The dirty water tank of a cleaning robot pulls out to the rear, and this cover is the front of that drawer. x is left of centre, z above the floor, y measured from the tank's mounting plane, rearward positive.

- Tank: M5 threads in that plane at x ±22, z 412, and at x 0, z 299 and 329.
- Drain coupling, 28 diameter, through the cover at x 0, z 172.
- Latch housing, 12 diameter, at x 48, z 473. It locks in a fixed sheet whose rear face is at y -13.5, and a hand must reach its wing.
- Side panels end at y -130; the skirt below ends at z 123. The head above ends on a plane that rises 15 degrees rearward and is at z 519 over the datum.

The full tank weighs 13 kg; expect a 100 N pull by one hand. Splashes, knocks, detergent. 3,000 a year.

It is a large curved cover with a handhold, seats and holes, all but one lip facing the rear, so one injection moulding draws it along y with a single slide. ABS takes the paint that matches the side panels. The wall is 3 mm, and gaps of about 1.2 mm to panels, skirt and head let the drawer move.

The handhold is a recess, 140 wide and 34 high. Its floor lies 5 mm behind the fixed sheet, so the latch reaches through, and its wing is where the hand already is. A hood above stands 25 mm out from that floor.

Recess and hood alone fail the 100 N pull. Both open toward the rear, so neither has a face that looks forward for the fingers to hook. They can only pinch the hood: at a friction of 0.5 on two faces that takes at least 100 N of pinch, and at 0.2, with wet hands, 250 N, which is more than a hand can give. So the hood's end has a lip 3 mm thick, from x -32 to 32 so that it stays clear of the latch's wing, and turned down to z 480. It hangs 8 mm below the recess's roof, with 22 mm behind it and 26 mm below it for the fingers. Pulled with 100 N at its very edge, 13 mm below the hood, it bears about 14 MPa at its root, a third of what ABS yields at. The lip's forward side does take a slide in the mould, which drops 13 mm within the recess before it draws.

The pull goes straight to the tank. The two upper screws sit in recessed seats that touch the mounting plane; the two lower ones go through 11 mm bosses that reach it from the curved wall. So no screw bends the cover. The hand pulls about 75 mm above the upper pair, which therefore takes the most, up to about 100 N a screw. The drain's hole is 31 mm, which leaves 1.5 all round. The long inner corners are rounded with 1.5.

The part in CadQuery (millimetres):

```python
"""Rear shell. Here y is measured from the robot's front: the tank's mounting plane, the brief's datum, is at y 514.5."""

import math
import cadquery as cq

Z = cq.Vector(0, 0, 1)
SIDES = (1, -1)  # left, right
FAR = 700  # reaches past the whole robot
WALL, SEAM, DRAFT = 3, 1.2, 1  # mouldings: wall, gap between two covers, degrees
COVE = 0.5
ROOT = 0.8
CLEAR = {3: 3.4, 4: 4.5, 5: 5.5, 6: 6.6}  # ISO 273 clearance holes
WAIST = (381, 15)
WIDEST_Y = 300
GREY_ROWS = [(25, 0, 213, 30, 526.5, 3.7, 0, 2.65), (364, 15, 207.5, 35, 521, 3.7, 0, 2.65), (383, 15, 196, 42, 506, 3.65, 0.02, 2.55)]
PANEL_Y = (237, 385)
SKIRT_Z = (32, 123)
GRIP_X, GRIP_Z, GRIP_Y, REAR_HATCH_Z = 70, (454, 488), 506, 448
GRIP_LINE, GRIP_DIMPLES = [(124, 468.5), (78, 478)], [(124, 458), (124, 479), (84, 458), (80, 487)]  # in the beaded field, on each side of the grip
STUD_Z, STUD_Y, HOOD_Y = (299, 329), 524, 531  # two screw heads stand out of the rear shell
LIP_X, LIP_Z = 32, 480  # the hood's lip, which the fingers hook: half width, lower edge
REAR_SEAT_Y = 514.5
REAR_SCREWS = [(22, 412)]
LATCH_AT = (48, 473)
LATCH_D = 12
PIPE_D = 28
DRAIN_Z = 172


def tan(degrees):
    return math.tan(math.radians(degrees))


def level(seam, y):
    """Height of a seam plane at y."""
    return seam[0] + y * tan(seam[1])


def across(y):
    """The workplane at y, with the robot's x and z; its normal looks forward."""
    return cq.Workplane("XZ", origin=(0, y, 0))


def both(points):
    """The points, and their twins on the right."""
    return [(side * x, z) for side in SIDES for x, z in points]


def round_inside(body, radius, keep):
    """Rounds the sharp inside corners of a body."""
    solid = body.solids().val()

    def hollow(edge):
        middle = edge.positionAt(0.5)
        normals = [face.normalAt(middle) for face in edge.ancestors(solid, "Face").Faces()]
        a, b = normals[0], normals[-1]
        return a.getAngle(b) > math.radians(20) and solid.isInside(middle + (a - b).normalized() * 0.1)

    return body.edges().filter(lambda edge: keep(edge) and hollow(edge)).fillet(radius)


def plan_point(row, angle, inset=0):
    """A point of a row's outline: 0 is the left flank, -90 the nose, 90 the tail."""
    z, rise, half, front, rear, nose, taper, tail = row

    def at(a):
        c, s = math.cos(math.radians(a)), math.sin(math.radians(a))
        n, reach, narrow = (nose, WIDEST_Y - front, taper) if s < 0 else (tail, rear - WIDEST_Y, 0)
        r = (abs(c) ** n + abs(s) ** n) ** (-1 / n)
        return cq.Vector(half * r * c * (1 - narrow * (r * s) ** 2), WIDEST_Y + reach * r * s, 0)

    p = at(angle) - (at(angle + 0.01) - at(angle - 0.01)).normalized().cross(Z) * inset
    return cq.Vector(p.x, p.y, level((z, rise), p.y))


def section(row, inset=0, steps=24):
    halves = []
    for start in (-180, 0):
        angles = [start + 180 * k / steps for k in range(steps + 1)]
        ways = [(plan_point(row, a + 0.05, inset) - plan_point(row, a - 0.05, inset)) * (1800 / steps) for a in (start, start + 180)]
        points = [plan_point(row, a, inset) for a in angles]
        halves.append(cq.Edge.makeSpline(points, tangents=ways, parameters=list(range(steps + 1)), scale=False))
    return cq.Wire.assembleEdges(halves)


def hull(inset=0):
    return cq.Solid.makeLoft([section(row, inset) for row in GREY_ROWS], True)


def grip_outline(y, z, radius, grow):
    """A rounded outline as wide as the grip, between two heights, grown outward."""
    return (
        across(y)
        .center(0, (z[0] + z[1]) / 2)
        .rect(2 * (GRIP_X - radius), z[1] - z[0] - 2 * radius)
        .offset2D(radius + grow)
        .val()
    )


def grip_hood(inset):
    z, grow = (GRIP_Z[1] + 5.5, GRIP_Z[1] + 12.5), -inset * 0.6
    y = HOOD_Y - inset
    return cq.Solid.makeLoft([grip_outline(y, z, 3, grow), grip_outline(y - 28, z, 3, grow + 28 * tan(14))], True)


def grip_recess(inset):
    y = GRIP_Y - inset
    return cq.Solid.makeLoft([grip_outline(y, GRIP_Z, 8, inset), grip_outline(y + 30, GRIP_Z, 8, inset + 30 * tan(1.5))], True)


def rear_form(inset):
    form = (
        cq.Workplane(obj=hull(inset))
        .union(grip_hood(inset).cut(hull(inset + 1)))
        .cut(grip_recess(inset))
    )
    r = 11.5 / 2 + inset
    for x, z in both(REAR_SCREWS):
        form = form.cut(cq.Solid.makeCone(r, r + 20 * tan(2), 20, cq.Vector(x, REAR_SEAT_Y + WALL - inset, z), cq.Vector(0, 1, 0)))
    return form


TANK_SCREWS = both(REAR_SCREWS) + [(0, z) for z in STUD_Z]


def rear_bounds():
    y, z = PANEL_Y[1] + SEAM / 2, SKIRT_Z[1] + SEAM
    return (
        cq.Workplane("YZ", origin=(-FAR, 0, 0))
        .polyline([(y, z), (560, z), (560, level(WAIST, 560) - SEAM / 2), (y, level(WAIST, y) - SEAM / 2)])
        .close()
        .extrude(2 * FAR)
    )


hatch = [(-138, REAR_HATCH_Z), (138, REAR_HATCH_Z), (138, 490), (100, 494), (-100, 494), (-138, 490)]


def hatch_block(y, depth, grow):
    """The hatch's outline with its corners rounded by 8, grown outward and extruded to the rear."""
    return across(y).polyline(hatch).close().offset2D(-8).offset2D(8 + grow).extrude(-depth)


shell = rear_form(0).cut(rear_form(WALL)).intersect(rear_bounds())
shell = round_inside(shell, WALL * COVE, lambda edge: edge.Length() > 150)  # at the shoulder
shell = round_inside(shell, WALL * COVE, lambda edge: abs(edge.positionAt(0.5).y - GRIP_Y) < 0.01)  # the grip's floor
shell = round_inside(shell, ROOT, lambda edge: abs(edge.positionAt(0.5).y - HOOD_Y + WALL) < 0.01)  # in its hood
shell = round_inside(shell, ROOT, lambda edge: edge.Length() > 100 and edge.positionAt(0.5).z < GRIP_Z[0] - WALL)  # behind it

# round the grip; it ends at the hood
width, height = 2 * (GRIP_X + 4), FAR - GRIP_Z[1] + 2 * 4
hood_gap = (
    across(550)
    .center(0, (GRIP_Z[1] + FAR) / 2)
    .rect(width, height)
    .workplane(offset=100)
    .rect(width + 200 * tan(DRAFT), height + 200 * tan(DRAFT))
    .loft(ruled=True)
)
bead = hatch_block(460, 80, 0.6).cut(hatch_block(450, 100, -0.6))
shell = shell.cut(bead.cut(hull(0.6)).cut(hood_gap))

marks = (
    across(460)
    .polyline([(x, z + 0.7) for x, z in GRIP_LINE] + [(x, z - 0.7) for x, z in GRIP_LINE[::-1]])
    .close()
    .extrude(-80)
    .mirror("YZ", union=True)
    .union(across(460).pushPoints(both(GRIP_DIMPLES)).circle(1.6 / 2).extrude(-80))
)
shell = shell.cut(marks.cut(hull(0.6)))

# seats, and bosses that reach the tank
for z in STUD_Z:
    for way in (2, REAR_SEAT_Y - STUD_Y + 2):
        shell = shell.union(
            cq.Solid.makeCone(11 / 2, 11 / 2 - abs(way) * tan(DRAFT), abs(way), cq.Vector(0, STUD_Y - 2, z), cq.Vector(0, way, 0))
        )

# turned down from the hood's end; a slide forms its forward side
lip = (
    cq.Workplane("YZ", origin=(-LIP_X, 0, 0))
    .polyline([
        (HOOD_Y - WALL, LIP_Z),
        (HOOD_Y, LIP_Z),
        (HOOD_Y, GRIP_Z[1] + 6.5),
        (HOOD_Y - WALL - 2, GRIP_Z[1] + 5.5),
        (HOOD_Y - WALL - 0.2, GRIP_Z[1] + 3),
    ])
    .close()
    .extrude(2 * LIP_X)
    .edges("|X and <Z")
    .fillet(1)
    .edges(cq.selectors.NearestToPointSelector((0, HOOD_Y - WALL - 0.2, GRIP_Z[1] + 3)))
    .fillet(2)
)
shell = shell.union(lip)

shell = (
    shell.cut(across(495).pushPoints(TANK_SCREWS).circle(CLEAR[5] / 2).extrude(-40))
    .cut(across(495).pushPoints([LATCH_AT]).circle((LATCH_D + 0.15) / 2).extrude(-20))
    .cut(across(495).pushPoints([(0, DRAIN_Z)]).circle((PIPE_D + 3) / 2).extrude(-40))
)

result = shell
```
